- One of two long walls of the welded box that carries a fifth wheel hitch's column; 3,000 a year.
- Datum: middle of the lower edge, y along the wall, z up.
- It stands between a deck and a top frame, 104 mm apart. The top frame is 280 mm long; the deck runs on past both ends of the wall.
- A 15.88 mm height pin crosses it at z 75, at y +51 or −51 depending on the column's position. It brings 13.35 kN down on each wall.
- Square weld nuts, 25.4 mm, sit at y ±32, z 25, flush with the inner face. Their set screws press on the column.
- Two end walls, 6 mm thick, locate here by tabs 14 mm high, centred at y ±100, z 25.
- Two 57.15 mm tube legs meet the outer face, with axes at y 102, z 67 and y −95, z 66. Their slanted ends cover up to 37 mm either way along y and 33 mm along z.
- Outdoors, with road salt.

In 6 mm S355 plate the height pin bears with 13,350 / (15.88 × 6) = 140 MPa, well under the 355 MPa yield.

The wall is a plain laser-cut rectangle, 280 × 104 mm, welded into the box and powder coated. The larger leg's end reaches y 138, so the full 280 mm is needed to give it a seat.

All openings are cut in the same pass. The two pin holes are 16.5 mm, one for each position of the column. They stay about 6 mm clear of the legs' seats. Square holes of 25.8 mm hold the weld nuts in place and stop them turning before they are welded. Slots of 6.4 × 14.4 mm take the end walls' tabs with 0.4 mm of play, so the box locates itself. The slots end at z 32, just below the legs.

The hole pattern is symmetrical, so one part serves both sides.

CAD program (OpenSCAD, mm):

```openscad
// Side wall, drawn lying flat: x is the brief's y, y is the brief's z, and z runs outward from the inner face.

$fn = 96;

SIDES = [-1, 1];
T = 6;  // plate, where no other thickness is named
FIT = 0.4;  // play of cut pieces that slot together
BOX_Y = 140;
BOX_Z = 154;
BOX_H = 104;
END_Y = 97;
TAB_H = 14;
PIN_Z = 229;
PIN_HOLE = 16.5;
SET_Y = 32;
SET_Z = 179;
WELD_NUT = 25.4;
COLUMN_Y = 51;

module wall() {
    linear_extrude(T)
        difference() {
            translate([-BOX_Y, 0])
                square([2 * BOX_Y, BOX_H]);

            for (s = SIDES) {
                translate([s * COLUMN_Y, PIN_Z - BOX_Z])
                    circle(d = PIN_HOLE);

                translate([s * SET_Y, SET_Z - BOX_Z])
                    square(WELD_NUT + FIT, center = true);

                translate([s * (END_Y + T / 2), SET_Z - BOX_Z])
                    square([T + FIT, TAB_H + FIT], center = true);
            }
        }
}

wall();
```
